Two circuit boards sit above the motor drive in a robot's base, and must come out together through the front. Design what carries them. x runs across, y backward from the robot's middle.
- Power board 120 by 100 mm, centred on (−43, −141). Control board 76 by 100 mm, centred on (63, −141). Each has M3 holes 5 mm in from its edges and stands 8 mm up on press-in standoffs that need a 4.2 mm hole.
- Four pillars carry it, with M6 screws from above at (±92, −84) and (±62, −199). A screw from below holds each pillar to the base; with these four out, the pillars leave with the tray.
- The way out is 245 mm wide, between the caster mounts.
- Plugs are pushed in with up to 50 N; the boards shouldn't sink more than 0.5 mm.
- Dry air, 150 a year.

Boards and pillars all lie on one level, so this stays a flat plate with no fold. At 210 by 134 mm it covers both boards and leaves 17.5 mm at each side on the way out. Corners of R8 keep it from catching on cables.

The plugging force settles material and thickness. Over the 184 mm between the rear pillars, 50 N in the middle bends 2 mm steel by about 0.35 mm if the whole depth shares it. Aluminium of the same thickness would give about 1 mm, which is too much.

I laser cut DC01 with eight 4.2 mm holes for the standoffs and four 6.6 mm holes for the pillar screws, tumble it to take off the burrs, and zinc plate it.

The model, in FreeCAD:

```python
"""Board tray."""

import FreeCAD as App
import Part
from FreeCAD import Vector

SIDES = (1, -1)
CLEAR = {3: 3.4, 4: 4.5, 5: 5.5, 6: 6.6, 8: 9}  # ISO 273 medium
CLINCH_HOLE = {3: 4.2, 4: 5.4, 6: 8.7}


def four(x, y, centre=0):
    return [(a * x, centre + b * y) for b in SIDES for a in SIDES]


def both(*spots):
    return [(s * x, y) for x, y in spots for s in SIDES]


def shifted(spots, dx, dy):
    return [(x + dx, y + dy) for x, y in spots]


BRACKET_T = 2
TRAY, TRAY_Y, TRAY_POSTS = (210, 134), -142, both((92, -84), (62, -199))  # four screws from below free the tray, which leaves by the front with its boards
POWER_BOARD, POWER_AT = (120, 100), (-43, -141)
CONTROL_BOARD, CONTROL_AT = (76, 100), (63, -141)
BOARD_EDGE = 5


def holes(d, spots):
    return [Part.makeCylinder(d / 2, BRACKET_T + 2, Vector(x, y, -1)) for x, y in spots]


def board_holes(size, at=(0, 0)):
    return shifted(four(size[0] / 2 - BOARD_EDGE, size[1] / 2 - BOARD_EDGE), *at)


BASE_STANDOFFS = board_holes(POWER_BOARD, POWER_AT) + board_holes(CONTROL_BOARD, CONTROL_AT)

tray = Part.makeBox(*TRAY, BRACKET_T, Vector(-TRAY[0] / 2, TRAY_Y - TRAY[1] / 2, 0))
tray = tray.makeFillet(8, [e for e in tray.Edges if e.BoundBox.ZLength > BRACKET_T / 2])
tray = tray.cut(holes(CLEAR[6], TRAY_POSTS) + holes(CLINCH_HOLE[3], BASE_STANDOFFS))

result = tray
Part.show(result)
```
